- Closes the service hatch in the rear of a laboratory instrument and carries the exhaust fan.
- Datum: the hatch's middle, seen from behind. The hatch is 330 wide and 138 high, with corners of radius 8, in a flat wall that leans by 5°.
- M3 threads lie behind the wall at (±175, ±73).
- Fan: 80 square and 25 deep, weight 80 g, with holes 71.5 apart each way. It sits inside at (-110, 0) and blows outwards.
- An earth wire ends on an M4 stud inside, at (-140, -56).
- Fingers must not reach the fan's blades.
- Technicians take the panel off on site and lay it down with fan and earth wire still connected.
- Indoors, wiped with disinfectant. 400 are needed a year.

A flat wall asks for a flat panel: 1.2 mm galvanised steel, laser-cut, with no bend, then painted dark. Steel also gives the earth stud something to earth. Paint under the lug or in the stud's hole would spoil that contact, so the studs are pressed in before painting; their threads, and a circle of 12 mm round the earth stud on the inside, are masked and stay bare.

At 364 by 162 mm it overlaps the hatch by 17 mm at the sides and 12 above and below, enough to take the screws outside the opening. The four 3.4 mm holes are at (±175, ±73).

The fan's grille is cut into the sheet, so it needs no separate guard outside. Inside, the grille alone would leave the blades bare once the panel is taken off with the fan still connected, so a bought 80 mm wire finger guard goes on the fan's inner side, under the nuts of its studs. Eleven upright slots, 4 mm wide and 6.5 apart, follow the fan's circle; the middle one is 76 mm long. A finger doesn't pass 4 mm. The slots open about 2,700 mm², part of it over the hub, which leaves over half of the ring that the blades sweep open.

Fan and earth wire hang on M4 studs pressed into 4 mm holes. The fan's studs are 35 mm long: the sheet takes 1.2, the fan 25, the guard about 2 and a locknut 5, together 33.2 mm. The technician then meets only four screws outside, and the fan stays on the panel.

The part in build123d (millimetres):

```python
"""Rear panel."""

from math import sqrt
from build123d import *

def grid(dx, dy, x=0, y=0):
    return [(x + i * dx / 2, y + k * dy / 2) for k in (-1, 1) for i in (-1, 1)]


PANEL_EARTH_AT = (-140, -56)
REAR_PANEL, REAR_PANEL_T, REAR_SCREWS = (364, 162), 1.2, grid(350, 146)
REAR_FAN_U, REAR_FAN_PITCH = -110, 71.5
CUT = Mode.SUBTRACT

with BuildPart() as part:
    with BuildSketch():
        RectangleRounded(*REAR_PANEL, 5)
        with Locations(*REAR_SCREWS):
            Circle(1.7, mode=CUT)
        # M4 studs, pressed in before painting; their threads, and a circle of 12 round the earth stud at z = 0 (inside), are masked
        with Locations(*grid(REAR_FAN_PITCH, REAR_FAN_PITCH, REAR_FAN_U), PANEL_EARTH_AT):
            Circle(2, mode=CUT)
        for k in range(-5, 6):
            with Locations((REAR_FAN_U + 6.5 * k, 0)):
                SlotOverall(2 * round(sqrt(38 ** 2 - (6.5 * k) ** 2)), 4, rotation=90, mode=CUT)
    extrude(amount=REAR_PANEL_T)

result = part.part
```
